Needed: the small foot that pushes a valve's metal diaphragm onto its seat.

- Above it is a tube whose flat lower end, 11.2 mm in diameter, has a central socket 4.00 mm in diameter and 2.5 mm deep. The foot must stay in the socket without loose fasteners.
- Below it is a foil diaphragm 0.15 mm thick, lying on a ring-shaped seat 4.8 mm outside and 4 mm bore. The whole ring must be backed.
- Outside the foot the foil slopes up by 0.08 mm to a clamped edge at 13 mm diameter. It must not be cut or creased, and the tube's end must stay clear of it.
- The force is 160 N, and the foot rises 0.05 mm at each opening.
- Dry air, no gas contact, 5 to 50 °C. 4,000 a year.

The foot has to spread 160 N over the seat without marking a 0.15 mm foil. It is a plain turned part in 303: a disc 6 mm in diameter and 1.2 mm thick, with a stud on top.

The disc's lower edge has a 0.4 mm radius where the foil bends away. That leaves a flat 5.2 mm across, which backs the 4.8 mm seat with 0.2 mm to spare all round. The 1.2 mm thickness keeps the wider end of the tube well above the sloping foil.

The stud is turned to 4 r6 (4.015 to 4.023 mm) and drawn at the middle, 4.019 mm. At 2.2 mm long it stops 0.3 mm short of the socket's floor, so the disc's shoulder seats against the tube and carries the force. A 0.2 mm chamfer starts it in the hole.

The tube's designer is asked to have the socket reamed to 4 H7 (4.000 to 4.012 mm). That leaves 0.003 to 0.023 mm of interference, enough for a foot that the 160 N pushes into its socket. A stud of 4.04 mm would be too tight: 0.04 mm is 1% of its diameter, and even the heavy fit H7/u6 has at most 0.031 mm at this size. The metal would yield and gall, and what is pushed up at the socket's mouth could hold the foot askew.

The model, in build123d:

```python
"""Presser."""

from build123d import *

PRESSER_D, PRESSER_T, PRESSER_R, PRESSER_STUD = 6, 1.2, 0.4, 2.2
PRESSER_SOCKET = 4
PRESS_FIT = 0.019  # the middle of r6, for a socket reamed to H7
BREAK = 0.2
UP = (Align.CENTER, Align.CENTER, Align.MIN)


def rod(d, start, end, mode=Mode.ADD):
    with Locations((0, 0, start)):
        Cylinder(d / 2, end - start, align=UP, mode=mode)


def rims(builder, *places):
    """The round edges at each (diameter, height)."""
    return [edge for edge in builder.edges().filter_by(GeomType.CIRCLE) for d, z in places
            if abs(edge.radius - d / 2) < 0.001 and abs(edge.arc_center.Z - z) < 0.001]


stud, top = PRESSER_SOCKET + PRESS_FIT, PRESSER_T + PRESSER_STUD
with BuildPart() as presser:
    rod(PRESSER_D, 0, PRESSER_T)
    rod(stud, PRESSER_T, top)
    fillet(rims(presser, (PRESSER_D, 0)), PRESSER_R)
    chamfer(rims(presser, (stud, top)), BREAK)

result = presser.part
```
